This lever lets a thumb unhook a swing-away legrest from its wheelchair. It carries a steel catch that hooks over a peg on the chair.

Positions are from the lever's pivot, a vertical M4 screw:

- The screw passes through a post 12 mm across and 18.4 mm tall.
- The legrest's upright, a 22 mm tube, has its axis 15.5 mm outboard and 7 mm ahead.
- The catch is 22 mm wide, turns on the same screw, and is clamped by a second M4 screw 31 mm behind and 8 mm outboard. It takes the peg's pull itself.
- A torsion spring round the post, 11 mm across, pushes the lever's front end inboard with a leg 13 mm long.
- The catch clears the peg at 25° of opening; the lever must stop soon after, and also stop when off the chair.
- Thumb force: up to 60 N.
- Outdoors; 20,000 a year.

The catch carries the chair's pull, so the lever only has to take a thumb and a spring. A channel of 1.5 mm S355 sheet does that, made in a progressive die and powder coated.

The cheeks stand 22.3 mm apart, 0.3 mm more than the catch. The web's inner face is 7 mm from the pivot, which clears the 12 mm post by 1 mm and gives the spring's leg a flat to push on. Both screws have 4.2 mm holes through the cheeks.

The tail reaches 15 mm ahead of the pivot. Its end meets the upright at 28°, 3° after the catch is clear. Off the chair, a hump on each cheek rests on the upright, so neither stop needs an extra piece. The short tail saves room but gives the thumb little leverage.

Behind the web the cheeks run on as two arms, to 58.5 mm from the pivot.

CAD program (OpenSCAD, mm):

```openscad
/*
Latch lever, drawn lying on its web.

x runs to the rear and z outboard from the web's outer face; the pivot screw lies along y, at x = 0 and z = 8.5.
*/

$fn = 96;

LEVER_T = 1.5;
LEVER_R = 1.5;
LEVER_WEB = 8.5;
LEVER_HOLE = 4.2;
CATCH_SCREW = [31, 16.5];
// [x, z] or [x, z, corner radius]
LEVER_SIDE = [
    [-15, 0], [-15, 7.9, 1], [-9, 7.9, 6], [0, 14, 2], [3.8, 21, 1.5], [8.5, 21, 1.5], [14, 16.65, 2],
    [58.5, 26.5, 1], [58.5, 20, 1], [36, 14, 3], [34.5, 7.5, 8], [29, 3.2, 1], [29, 0]
];
CATCH_GAP = 19;
CATCH_W = CATCH_GAP + 2 * LEVER_T;
LEVER_GAP = CATCH_W + 0.3;

side = LEVER_SIDE;
gap = LEVER_GAP;
t = LEVER_T;
r = LEVER_R;
holes = [[0, LEVER_WEB], CATCH_SCREW];
hole_d = LEVER_HOLE;

function xy(c) = [c[0], c[1]];
function unit(v) = v / norm(v);

// points of the arc that rounds corner p between its neighbours a and b
function corner_arc(a, p, b, radius) =
    let (
        u = unit(a - p),
        v = unit(b - p),
        half = acos(u * v) / 2,
        centre = p + unit(u + v) * radius / sin(half),
        from = p + u * radius / tan(half) - centre,
        start = atan2(from[1], from[0]),
        sweep = sign(cross(v, u)) * (180 - 2 * half),
        steps = ceil($fn * abs(sweep) / 360)
    )
    [for (i = [0 : steps]) centre + radius * [cos(start + sweep * i / steps), sin(start + sweep * i / steps)]];

function rounded(corners) =
    let (n = len(corners))
    [
        for (i = [0 : n - 1])
            let (c = corners[i])
            each len(c) > 2
                ? corner_arc(xy(corners[(i + n - 1) % n]), xy(c), xy(corners[(i + 1) % n]), c[2])
                : [c]
    ];

module rounded_box(width, height, radius) {
    offset(r = radius) offset(delta = -radius)
        translate([-width / 2, 0]) square([width, height]);
}

// U channel, open at the top
module channel() {
    rotate([90, 0, 90])
        linear_extrude(198, center = true)
            difference() {
                rounded_box(gap + 2 * t, 99, r + t);
                translate([0, t]) rounded_box(gap, 99, r);
            }
}

// side outline with its rounded corners and holes
module profile() {
    rotate([90, 0, 0])
        linear_extrude(2 * gap, center = true)
            difference() {
                polygon(rounded(side));
                for (p = holes) translate(p) circle(d = hole_d);
            }
}

intersection() {
    channel();
    profile();
}
```
